A 13 kg pressure pod hangs under an underwater vehicle's upper frame, and this upper half of a split clamp holds it at each of two places. The pod is a 160 mm anodised cylinder with a groove 22 mm wide and 1 mm deep at the clamp. Measured from its axis, two steel arms have their undersides 41.5 mm up and M6 threads at ±100 mm. The lower clamp half is drawn up by the same screws. A foam pocket above, 152 mm wide and 28 mm long along the pod, ends 90 mm over the axis. The pod must not slide lengthwise at 3 g, even after years in sea water and hot days on deck. 20 a year.

Acetal won't scratch the anodising or corrode against it, and it absorbs little water. It does creep, so friction can't be trusted to hold the pod. The bore has a 79 mm radius and stands in the pod's groove. At 3 g the pod pulls with 380 N. On one saddle's shoulder, π × 79.5 × 1 = 250 mm², that is only 1.5 MPa.

The saddle is profile-milled from 20 mm plate, 2 mm narrower than the groove. That play lets it drop in.

Ears 226 mm wide rise to 41.5 mm and bear flat against the arms, with 6.6 mm holes at ±100 mm. The arch is 9 mm thick over the pod's groove and reaches 88 mm, inside the foam's pocket. Its lower faces stop 0.5 mm above the axis, which leaves a gap for the screws to draw shut.

The model, in CadQuery:

```python
"""Pod saddle. It stands in the pod's groove, and so holds the pod lengthwise even when the plastic has crept or is warm.
The origin lies on the pod's axis, y is up, and z runs along the pod."""

import cadquery as cq

TUBE_D = 25
RING_HIGH = 480
THICK = 5
ARM_Y = 100
ARM_W = 26
ARM_T = 8
FLOAT_Z = RING_HIGH + TUBE_D / 2 + THICK
POD_Z = 448
POD_D = 160
CLAMP_W = 20
CLAMP_T = 8
CLAMP_GAP = 1
CLAMP_SEAT_DEPTH = 1
CLEAR = {3: 3.4, 4: 4.5, 5: 5.5, 6: 6.6, 8: 9}  # ISO 273
SIDES = (-1, 1)
d = POD_D
width = 2 * ARM_Y + ARM_W
ear = FLOAT_Z - ARM_T - POD_Z
bolt = ARM_Y
seat = CLAMP_SEAT_DEPTH

clamp = (
    cq.Workplane("XY")
    .circle(d / 2 + CLAMP_T)
    .extrude(CLAMP_W)
    .union(cq.Workplane("XY").rect(width, 2 * ear).extrude(CLAMP_W))
    .edges("|Z")
    .fillet(6 if ear > 15 else 4)
    .cut(cq.Workplane("XY").circle(d / 2 - seat).extrude(CLAMP_W))
    .cut(
        cq.Workplane("XY")
        .center(0, CLAMP_GAP / 2 - width / 2)
        .rect(2 * width, width)
        .extrude(CLAMP_W)
    )
)
bolts = (
    cq.Workplane("XZ")
    .pushPoints([(side * bolt, CLAMP_W / 2) for side in SIDES])
    .circle(CLEAR[6] / 2)
    .extrude(-(ear + 1))
)

result = clamp.cut(bolts)
```
